Pressed down by a finger, this latch frees the dust bin of a floor robot; otherwise it holds the bin against a seal that pushes it rearward with 14 N. It works in a pocket of the bin, 32 mm wide, and from the foot of its spring (y rearward, z up) there are two upright guide ribs at x = ±10 with their faces at y = −7, a rear wall, curved about the robot's middle at y = −152.5, from y = 9.1 to 11.1 at the height of the latch's floor, with a notch 26.6 mm wide above z = 8.8, and a cover at z = 44 with a slot 16.6 mm wide in front. The spring is 6.2 mm wide outside, 5 mm inside and 12 mm long when fitted; the robot's edge to catch faces forward at y = −2.35 and ends at z = 49.6, the latch should snap in by itself as the bin is pushed home, and 50,000 are made a year.

The finger pushes low at the rear and the tooth holds high in front, so the latch is a tall ABS box, open at the top and rear, that slides as one stiff piece. On the guide ribs it has 0.1 mm of play at its floor and 0.15 mm near its top.

The tooth rises to z = 52 and overlaps the robot's edge by 2.4 mm. The notch allows 3.2 mm of travel, so it clears by 0.8. A slope on its front, under 40°, pushes the latch down as the bin goes in.

The tooth is three ribs, which avoids a thick lump of plastic. Where they leave the box, 14 N × 6.8 mm on 17 mm³ gives about 6 MPa. Pads just below bear on the guide ribs, and the floor's rear edge bears on the rear wall beside the notch with about 3 N, so the pull tips the latch only within its play. The pads stand 0.2 mm proud of the drafted wall below them, so the mould needs a slide in front.

A ledge 26 mm wide reaches through the notch, flush with the wall outside, and the floor ahead of it has three low ridges for the finger. A 4.4 mm post underneath centres the spring. The gate is on its tip, which touches nothing.

CAD program (CadQuery, mm):

```python
"""Bin latch, in the robot's coordinates: the foot of its spring lies at (0, 152.5, 19), with y rearward and z up."""

from math import radians, tan
import cadquery as cq

SIDES = (1, -1)  # left, right
DRAFT = 0.6
CORNER = 1
SMALL_CORNER = 0.8
UNDER = 10  # ground clearance
GUIDE_Z = 68.6
BIN_R = 163.4
BIN_WALL = 2
BALL_Y = 152.5
POCKET_X = 16.3
CATCH_Z = 31
CATCH_Y = 150.1
CATCH_TOP = 71
LATCH_POST_Z = CATCH_Z - 6  # tip of the post that guides the latch's spring
LATCH_GUIDE_X, LATCH_GUIDE_Y, LATCH_PLAY = 10, 145.5, 0.1  # ribs without draft, on which the latch slides
LATCH_COVER_Z = 63


def lean(height):
    """How far a drafted face moves over this height."""
    return height * tan(radians(DRAFT))


def block(x0, y0, x1, y1, z0, z1, draft=0.0):
    """A block, true to size at z0, that narrows by the draft on its way to z1."""
    return (
        cq.Workplane("XY", origin=((x0 + x1) / 2, (y0 + y1) / 2, z0))
        .rect(x1 - x0, y1 - y0)
        .extrude(z1 - z0, taper=draft)
    )


def along_x(points, x0, x1):
    """An outline in (y, z), drawn along x."""
    return cq.Workplane("YZ", origin=(x0, 0, 0)).polyline(points).close().extrude(x1 - x0)


def plate(radius, half_width):
    """A piece of the base plate, with its rear edge on this radius."""
    return (
        cq.Workplane("XY", origin=(0, 0, CATCH_Z))
        .circle(radius)
        .extrude(2)
        .intersect(block(-half_width, front, half_width, 170, CATCH_Z, CATCH_Z + 2))
    )


half, front = POCKET_X - 0.5, LATCH_GUIDE_Y + LATCH_PLAY
tooth = [(front + 0.4, CATCH_Z + 1), (CATCH_Y + 0.35, CATCH_Z + 1), (CATCH_Y, CATCH_TOP), (CATCH_Y - 0.5, CATCH_TOP), (front + 0.4, GUIDE_Z - 0.4)]  # a ramp of 38 degrees

latch = (
    plate(BIN_R - BIN_WALL + lean(CATCH_Z - UNDER) - LATCH_PLAY, half)
    .edges("|Z")
    .fillet(CORNER + LATCH_PLAY)  # it clears the pocket's corners
    .union(plate(BIN_R + 0.2, 13))
)

# The wall, open to the rear
wall_outline = cq.Sketch().rect(2 * half, 159 - front).vertices("<Y").fillet(CORNER + LATCH_PLAY)
wall_height = LATCH_COVER_Z - CATCH_Z - 2
spread = lean(wall_height)
wall = (
    cq.Workplane("XY", origin=(0, (front + 159) / 2, CATCH_Z + 2))
    .placeSketch(wall_outline)
    .extrude(wall_height, taper=DRAFT)
    .cut(block(2 - half - spread, front + 2.3 - spread, half - 2 + spread, 170, LATCH_COVER_Z, CATCH_Z + 2, DRAFT))
)
latch = latch.union(wall)

pad = [(front + 0.05, LATCH_COVER_Z), (front + 0.05, LATCH_COVER_Z - 2), (front + 1, LATCH_COVER_Z - 6), (front + 1, LATCH_COVER_Z)]  # it bears on the pocket's rib, right under the tooth
for side in SIDES:
    latch = latch.union(along_x(pad, side * LATCH_GUIDE_X - 1, side * LATCH_GUIDE_X + 1))

for x in (-7, 0, 7):
    latch = latch.union(
        along_x(tooth, x - 2, x + 2).intersect(block(x - 1.3, 140, x + 1.3, 152, CATCH_Z + 1, CATCH_TOP + 1, DRAFT))
    )

# The long inside corners: upright ones along the front wall, and those at the feet of the side walls
middle_z = (CATCH_Z + 2 + LATCH_COVER_Z) / 2
upright = cq.selectors.BoxSelector((-half + 1, front + 1.9, middle_z - 0.5), (half - 1, front + 2.4, middle_z + 0.5))
feet = cq.selectors.BoxSelector((-half + 1.8, 153, CATCH_Z + 1.9), (half - 1.8, 154, CATCH_Z + 2.1))
latch = latch.edges(upright + feet).fillet(SMALL_CORNER)

post_height = CATCH_Z - LATCH_POST_Z
post = cq.Solid.makeCone(
    4.4 / 2, 4.4 / 2 - lean(post_height), post_height, cq.Vector(0, BALL_Y, CATCH_Z), cq.Vector(0, 0, -1)
)
latch = latch.union(cq.Workplane(obj=post))
for y in (154, 157, 160):
    latch = latch.union(block(-9, y, 9, y + 1, CATCH_Z + 2, CATCH_Z + 2.5))

result = latch
```
